An air ejector's second stage should draw air only while the vacuum is shallow. This part is its non-return valve, working without any drive.
- It sits in a tube with an 11 mm bore. z runs along the tube.
- The tube has four ports of 4.5 mm: at +X and -X, each at z 26.75 and 32.75. Air must pass inward, and be stopped outward at up to 660 mbar.
- It is carried by a nozzle with a seat from z 21 to 24.5: Ø9.6, with flats 7.8 mm apart at ±Y. It must neither slip nor turn there.
- Beyond the seat the nozzle is Ø7 up to z 29, then narrows to Ø5.1 at z 37.
- It opens and shuts at every lift, within milliseconds. Slightly oily compressed air.
- 600 a year, fitted by hand.

One piece of rubber can be both ring and valve. The ring fills z 21 to 24.5. From it two flaps run on to z 36.5, one over each pair of ports. The flaps are hinged by their own rubber, so there are no pins or springs.

Each flap is 7.6 mm wide and ends 1.5 mm past the last port, which leaves a sealing edge of about 1.5 mm at the sides and 1.2 mm at the chamfered tip. Its outside keeps the 11 mm curve of the bore, so pressure from inside lays it flat on the ports. At 0.8 mm thick it bends inward easily.

The ring's inside is Ø9.4 with flats 7.6 mm apart, 0.2 mm under the seat. It is stretched on, the tube then squeezes it, and the flats hold the flaps over their ports.

NBR stands oil. It is pressed in a small mould with a flatted core pin, which parts at the ring's end face.

CAD program (FreeCAD, mm):

```python
"""Flap sleeve."""

import math

import FreeCAD as App
import Part
from FreeCAD import Vector

EDGE = 0.3
FLAP_BORE = 11
STAGE_SEAT = 21
FLAP_ROOT = 24.5
FLAP_TIP = 36.5
FLAP_T = 0.8
FLAP_W = 7.6


def flap_core():
    """The room inside the flap sleeve: round, with two flats."""
    r = FLAP_BORE / 2 - FLAP_T
    y = FLAP_W / 2
    x = math.sqrt(r**2 - y**2)
    z = STAGE_SEAT
    outline = Part.Wire([
        Part.Arc(Vector(x, -y, z), Vector(r, 0, z), Vector(x, y, z)).toShape(),
        Part.LineSegment(Vector(x, y, z), Vector(-x, y, z)).toShape(),
        Part.Arc(Vector(-x, y, z), Vector(-r, 0, z), Vector(-x, -y, z)).toShape(),
        Part.LineSegment(Vector(-x, -y, z), Vector(x, -y, z)).toShape(),
    ])
    return Part.Face(outline).extrude(Vector(0, 0, FLAP_TIP - STAGE_SEAT))


sleeve = Part.makeCylinder(FLAP_BORE / 2, FLAP_TIP - STAGE_SEAT, Vector(0, 0, STAGE_SEAT))
tip_edges = [e for e in sleeve.Edges if abs(e.CenterOfMass.z - FLAP_TIP) < 1e-6]
sleeve = sleeve.makeChamfer(EDGE, tip_edges)
sleeve = sleeve.rotated(Vector(0, 0, 0), Vector(0, 0, 1), 90)  # keeps the seam off the flaps
sleeve = sleeve.cut(flap_core())
for y in (-FLAP_W, FLAP_W):  # leaves two flaps
    corner = Vector(-FLAP_BORE / 2, y - FLAP_W / 2, FLAP_ROOT)
    sleeve = sleeve.cut(Part.makeBox(FLAP_BORE, FLAP_W, FLAP_TIP, corner))

result = sleeve.removeSplitter()
Part.show(result)
```
